- Holds an inkjet head over a steel deck, and stops a capping sled at the right height.
- Datum: on the nozzle plate's face, 3 mm above its middle; x right, y toward the passing cassette, z up.
- Head: flat side at x 6, with M3 threads at (y -31, z -8) and (y -15, z 10).
- Deck: top at z -90, M4 threads at (x 21, y -34.5) and (x 21, y -13.5).
- The gap from nozzles to cassette, 1.9 mm nominally, must be adjustable by 0.8 mm each way.
- The sled's foot, x 6.1 to 8.9 and y 5 to 10 with its lower edges rounded by 2 mm, comes down and must stop at z -33. There it slides 2.3 mm toward the nozzles. It can press with 50 N.
- Above z -33 the carrier needs everything beyond y 0, and below it everything beyond y 10.5.
- A cable clamp needs an M3 screw at (y -24, z -33).
- Ink splashes; 400 a year.

Two flat faces at right angles, one for the head and one for the deck, suggest a bent angle. It is laser-cut from 3 mm steel DC01, bent once and zinc-plated.

The foot's two M4 slots run along y and give 1 mm each way, so the print gap is set by sliding the whole bracket.

The sled lands on a horn cut in the same sheet. The sheet spans x 6 to 9 and so lies right under the sled's foot. The horn reaches y 8, 2.5 mm short of the passing carrier, and its top is at z -33. It overlaps the foot by 3 mm, but both are rounded there, so only 0.5 mm bears flat at first. As the sled slides toward the nozzles, the foot's whole flat of 1 mm comes to bear. With the bracket set back by 0.8 mm the foot lands on the roundings, 0.02 mm low, which does no harm. The horn is 22 mm deep at its root: 50 N at about 12 mm gives 600 N mm over 242 mm³, or 2.5 MPa. Above the horn the sheet ends at y -5 and leaves the carrier's way free.

The model, in CadQuery:

```python
"""Head bracket. Its horn catches the capping sled.

Drawn in the machine's coordinates: the brief's datum lies at (232, 225.5, 243).
"""

import cadquery as cq

CLEAR = {2.5: 2.9, 3: 3.4, 4: 4.5, 5: 5.5, 6: 6.6}
DECK_Z = 153
SLED_TAIL = 30
HEAD_X, HEAD_Y, HEAD_Z, HEAD_SCREWS, HEAD_FOOT = 232, 225.5, 243, ((194.5, 235), (210.5, 253)), ((253, 191), (253, 212))

HEAD_CLIP = (201.5, 210)  # y, z

x, horn = HEAD_X + 6, HEAD_Z - 3 - SLED_TAIL
t, width = 3, 38

# Bent sheet: upright and foot
bracket = (
    cq.Workplane("XZ", origin=(0, HEAD_Y - 5, 0))
    .polyline([
        (x, HEAD_Z + 18),
        (x, DECK_Z),
        (x + 24, DECK_Z),
        (x + 24, DECK_Z + t),
        (x + t, DECK_Z + t),
        (x + t, HEAD_Z + 18),
    ])
    .close()
    .extrude(width)
)
bracket = bracket.edges("|Y and <X and <Z").fillet(2 * t)
bracket = bracket.edges(
    cq.selectors.NearestToPointSelector((x + t, HEAD_Y - 5 - width / 2, DECK_Z + t))
).fillet(t)

# Horn
catch = (
    cq.Workplane("YZ", origin=(x, 0, 0))
    .polyline([
        (HEAD_Y - 5, horn),
        (HEAD_Y - 5, horn - 22),
        (HEAD_Y + 8, horn - 8),
        (HEAD_Y + 8, horn),
    ])
    .close()
    .extrude(t)
)
catch = catch.edges("|X").edges(">Y").edges("<Z").fillet(2)
catch = catch.edges("|X").edges(">Y").edges(">Z").fillet(0.5)
bracket = bracket.union(catch)

# Holes in the upright
upright = cq.Workplane("YZ", origin=(x, 0, 0))
bracket = bracket.cut(upright.pushPoints(HEAD_SCREWS).circle(CLEAR[3] / 2).extrude(t))
bracket = bracket.cut(upright.pushPoints([HEAD_CLIP]).circle(3 / 2).extrude(t))

# Slots in the foot
bracket = bracket.cut(
    cq.Workplane("XY", origin=(0, 0, DECK_Z))
    .pushPoints(HEAD_FOOT)
    .slot2D(CLEAR[4] + 2 * 1, CLEAR[4], 90)  # they set the gap to the cassette, 1.9 as drawn
    .extrude(t)
)

result = bracket
```
